This is the port half of the skin over a flooded bay, hull radius 125 mm. Distances run aft from the pressure tube's end; angles count up from horizontal.

- Tube end: a cap with a flange of radius 123, 6 long, then a ring of radius 116.5 to 50 mm. Three plates, 34 wide, 31° long and 4 thick, clamp the cover at 32 mm, at −53°, 0° and 53°, with M4 screws 9° either side. A 15 mm wide tow eye stands on top, to 52 mm, and takes an 8 mm shackle.
- Far end: a spigot of radius 120.7 from 237 to 257 mm, M4 inserts at 247, ±60°.
- Charging, data and vacuum ports face aft, tips at 40 mm. Hands reach them past a curved lid, 95 × 129 mm, centred at 130 mm and 20°, with two M4 screws 112 apart lengthwise.
- A reed switch, 17 across, ends at 75 mm, at 77° and radius 90, with the reed in its tip. A magnetic key, 16.3 across and 13 long with a finger tab 10.5 high, 14 wide and 4 thick on top, sits above it under an O-ring detent.

No line may catch on it. 20 a year.

Three jobs share one shell: skin, service door and switch holder. Powder-printed PA12 makes them in one piece, painted, with no tooling.

The skin is 4 mm. Over the cap's ring it thickens inward to 8.5 mm, so that the clamp plates can lie flush in pockets and still have 4 mm of nylon under them. Beside the tow eye it is scooped for the shackle.

The lid rests on a ledge 5 mm wide, which leaves an opening of 86 × 120 mm, less two bosses for M4 inserts.

The key's pocket has a 16.9 mm bore. The key's O-ring, 18 mm outside, is squeezed on the way in and relaxes in a 17.5 mm groove, which holds it. A square mouth would catch the ring by 0.55 mm all round and nick it, so a chamfer 18.4 mm across and 1.3 mm deep leads it in. Under the chamfer, 0.9 mm of full bore is left to keep the ring in its groove. A floor of 1.5 mm keeps the magnet close to the reed and clears the switch by 1 mm. Above it, a well of 20 × 40 mm gives finger and thumb room, so the tab stays below the skin. 3 mm holes drain pocket and well.

The part in FreeCAD (millimetres):

```python
"""Service cover. The aft bay's port half, with the way to the charge socket, data socket and vent, and the key's pocket.
x runs forward from the hull's tail, with the tube's end at x = 600; y (to port) and z (up) count from the hull's axis."""

import FreeCAD as App
import Part
from FreeCAD import Vector

HULL_R = 125
LENGTH = 1800
TAIL_LINE = [(0, 22), (80, 54), (170, 85.5), (250, 110.5), (300, 122), (343, HULL_R)]  # x, radius
AFT_BAY_X = TAIL_LINE[-1][0]
TUBE_X = 600
SKIN = 4
PLAY = 0.3  # round printed pieces
SEAM = 0.5
SPIGOT_L = 20
SKIN_SCREW_ANGLES = (60, 120, 240, 300)
VENT_D = 8
AIR_D = 3
AFT_FRAME_X = AFT_BAY_X + SPIGOT_L
CAP_FLANGE_R, CAP_FLANGE_T = 123, 6
CAP_RING_L, CAP_RING_R, CAP_RING_BORE_R = 50, 116.5, 106
SWITCH_ANGLE = 77
SWITCH_H = 75
PLATE_Z = -32
PLATE_W = 34
PLATE_R = 120.5
PLATE_ARC = 31
PLATE_ANGLES, PLATE_SCREW_ANGLE = (-53, 0, 53, 127, 180, 233), 9
EYE_FROM = -52
EYE_TO = -6.5
EYE_W = 15
SCOOP_L, SCOOP_W, SCOOP_FLOOR = 28, 48, CAP_RING_R + 1  # the covers leave room for an 8 mm shackle in each eye
HATCH_X, HATCH_ANGLE, HATCH, HATCH_LEDGE, HATCH_SCREW_X = 470, 20, (96, 130, 12), 5, 56  # width, length, corner; to port
KEY_X = TUBE_X - SWITCH_H + 8
KEY_BORE = 16.9
KEY_FOOT_R = 101
KEY_L = 13
KEY_SEAL_Z = 9.5
KEY_GROOVE_W = 2.6
KEY_DETENT_D = 17.5
KEY_MOUTH_D, KEY_MOUTH_L = 18.4, 1.3  # a lead-in, wider than the key's O-ring
KEY_WELL, KEY_WELL_WALL, KEY_DRAIN_Y = (20, 40, 6), 3, -16  # room for finger and thumb: the tab lies under the skin, where no line can catch it
CLEAR = {2.5: 2.9, 3: 3.4, 4: 4.5, 5: 5.5, 6: 6.6}
SUNK_HEAD, SUNK = 2.24, 0.2  # a countersunk head in diameters, and how far it lies under the skin


def ring_part(points, start=0, arc=360):
    """A profile of (radius, z) points, turned round z from the start angle."""
    corners = [Vector(r, 0, z) for r, z in points]
    face = Part.Face(Part.makePolygon(corners + corners[:1]))
    solid = face.revolve(Vector(0, 0, 0), Vector(0, 0, 1), arc)
    return solid.rotated(Vector(0, 0, 0), Vector(0, 0, 1), start)


def rod(d, z0, z1):
    return Part.makeCylinder(d / 2, z1 - z0, Vector(0, 0, z0))


def block(xs, ys, zs):
    return Part.makeBox(xs[1] - xs[0], ys[1] - ys[0], zs[1] - zs[0], Vector(xs[0], ys[0], zs[0]))


def about(size, middle=0):
    return middle - size / 2, middle + size / 2


def rounded_block(length, width, corner, z0, z1):
    """A block centred on z, with its upright edges rounded."""
    box = block(about(length), about(width), (z0, z1))
    upright = [e for e in box.Edges if e.BoundBox.ZLength > (z1 - z0) / 2]
    return box.makeFillet(corner, upright)


def band(x0, x1, r0, r1):
    """A ring round the hull's axis."""
    start, forward = Vector(x0, 0, 0), Vector(1, 0, 0)
    ring = Part.makeCylinder(r1, x1 - x0, start, forward)
    if r0:
        ring = ring.cut(Part.makeCylinder(r0, x1 - x0, start, forward))
    return ring


def sunk_d(d):
    return SUNK_HEAD * d + 2 * SUNK


def countersunk(d, depth):
    r = sunk_d(d) / 2
    return rod(CLEAR[d], -depth, 1).fuse(Part.makeCone(0, r + 1, r + 1, Vector(0, 0, -r)))


def pos(x, y, z=0):
    return App.Placement(Vector(x, y, z), App.Rotation())


def turn(angle):
    return App.Placement(Vector(0, 0, 0), App.Rotation(Vector(0, 0, 1), angle))


def station(x):
    """Across the hull at x: y up, z forward."""
    return App.Placement(Vector(x, 0, 0), App.Rotation(Vector(1, 1, 1), 120))


def radial(angle, r, z=0):
    """On a station's rim, z outward."""
    return turn(angle) * App.Placement(Vector(r, 0, z), App.Rotation(Vector(0, 1, 0), 90))


def each(places, *inner):
    return [place * one for place in places for one in inner]


def placed(shape, places):
    """A copy of the shape at each place."""
    return [shape.transformed(place.toMatrix()) for place in places]


AFT_CAP = station(TUBE_X)
SKIN_HOLES = [radial(angle, HULL_R) for angle in SKIN_SCREW_ANGLES]
SKIN_RING = station(AFT_BAY_X + SPIGOT_L / 2)
HATCH_SEAT = station(HATCH_X) * radial(HATCH_ANGLE, HULL_R) * turn(90)
HATCH_HOLES = each([HATCH_SEAT], pos(0, -HATCH_SCREW_X), pos(0, HATCH_SCREW_X))
KEY_SEAT = station(KEY_X) * radial(SWITCH_ANGLE, KEY_FOOT_R)
PLATE_HOLE_ANGLES = [angle + side * PLATE_SCREW_ANGLE for angle in PLATE_ANGLES for side in (-1, 1)]


def bay_cover(cap, ring, length, side):
    """The port (side 1) or starboard (side -1) half of a flooded bay's skin, from the tube's end."""
    inner, seat, lip = HULL_R - SKIN, CAP_RING_R, CAP_FLANGE_R + PLAY
    recess = ring_part([(PLATE_R, -PLATE_W / 2 - PLAY), (HULL_R + 1, -PLATE_W / 2 - PLAY),
                        (HULL_R + 1, PLATE_W / 2 + PLAY), (PLATE_R, PLATE_W / 2 + PLAY)],
                       -PLATE_ARC / 2 - 0.2, PLATE_ARC + 0.4)
    sleeve = ring_part([(HULL_R, -SEAM), (lip, -SEAM), (lip, -CAP_FLANGE_T - PLAY), (seat, -CAP_FLANGE_T - PLAY), (seat, -CAP_RING_L - 5),
                        (inner, -CAP_RING_L - 5), (inner, SEAM - length), (HULL_R, SEAM - length)], 90)
    sleeve = sleeve.cut(placed(recess, [turn(angle) * pos(0, 0, PLATE_Z) for angle in PLATE_ANGLES]))
    sleeve = sleeve.cut(placed(rod(CLEAR[4], -12, 0), [radial(angle, HULL_R, PLATE_Z) for angle in PLATE_HOLE_ANGLES]))
    sleeve = sleeve.cut(block(about(EYE_W + 1), about(3 * HULL_R), (EYE_FROM - 0.5, 0)))  # round the tow eye; a drain below
    for width, floor in ((SCOOP_W, CAP_RING_BORE_R), (2 * HULL_R, SCOOP_FLOOR)):
        scoop = rounded_block(SCOOP_L, width, 5, 0, HULL_R - floor + 1)
        sleeve = sleeve.cut(placed(scoop, [radial(90, floor, (EYE_FROM + EYE_TO) / 2)]))
    half = sleeve.transformed(cap.toMatrix())
    half = half.cut(placed(countersunk(4, 6), each([ring], *SKIN_HOLES)))
    return half.cut(block((0, LENGTH), sorted((-side * 2 * HULL_R, side * SEAM / 2)), about(3 * HULL_R)))


def aft_cover(side):
    half = bay_cover(AFT_CAP, SKIN_RING, TUBE_X - AFT_BAY_X, side)
    vent = rod(VENT_D, *about(3 * HULL_R))
    return half.cut(placed(vent, [pos(AFT_FRAME_X + 15, 0), pos(TUBE_X - 80, 0)]))  # flood and air holes in the seams


def hatch_patch(grow, r0, r1):
    """The hatch's outline, grown, between two radii of the hull."""
    patch = rounded_block(HATCH[0] + 2 * grow, HATCH[1] + 2 * grow, HATCH[2] + grow, 1 - HULL_R / 2, 1)
    return patch.transformed(HATCH_SEAT.toMatrix()).common(band(AFT_BAY_X, TUBE_X, r0, r1))


def key_well(grow):
    z0 = KEY_L - grow
    well = rounded_block(KEY_WELL[0] + 2 * grow, KEY_WELL[1] + 2 * grow, KEY_WELL[2] + grow, z0, z0 + HULL_R - KEY_FOOT_R)
    return well.transformed(KEY_SEAT.toMatrix())


inner = HULL_R - SKIN
pocket = rod(KEY_BORE + 2 * KEY_WELL_WALL, -1.5, KEY_L).transformed(KEY_SEAT.toMatrix())
pocket = pocket.fuse(key_well(KEY_WELL_WALL)).removeSplitter()
pocket = pocket.common(band(AFT_BAY_X, TUBE_X, 0, HULL_R - SKIN / 2))

cover = aft_cover(1)
cover = cover.fuse(hatch_patch(HATCH_LEDGE, inner - SKIN, inner + 1)).removeSplitter()
cover = cover.cut(hatch_patch(-HATCH_LEDGE, inner - 2 * SKIN, HULL_R + 0.5))
cover = cover.fuse(placed(rod(16, -13, 1 - SKIN), HATCH_HOLES)).removeSplitter()
cover = cover.cut(placed(rod(5, -13, 0), HATCH_HOLES))
cover = cover.cut(hatch_patch(0, inner, HULL_R + 0.5))
cover = cover.fuse(pocket).removeSplitter()
cover = cover.cut(key_well(0))
for tool in (
    rod(KEY_BORE, 0, KEY_L),
    rod(KEY_DETENT_D, *about(KEY_GROOVE_W, KEY_SEAL_Z)),  # the key's O-ring snaps in here
    Part.makeCone(KEY_BORE / 2, KEY_MOUTH_D / 2, KEY_MOUTH_L, Vector(0, 0, KEY_L - KEY_MOUTH_L)),
):
    cover = cover.cut(tool.transformed(KEY_SEAT.toMatrix()))
cover = cover.cut(placed(rod(AIR_D, -KEY_WELL_WALL, 0), [KEY_SEAT, KEY_SEAT * pos(0, KEY_DRAIN_Y, KEY_L)]))

result = cover.removeSplitter()
Part.show(result)
```
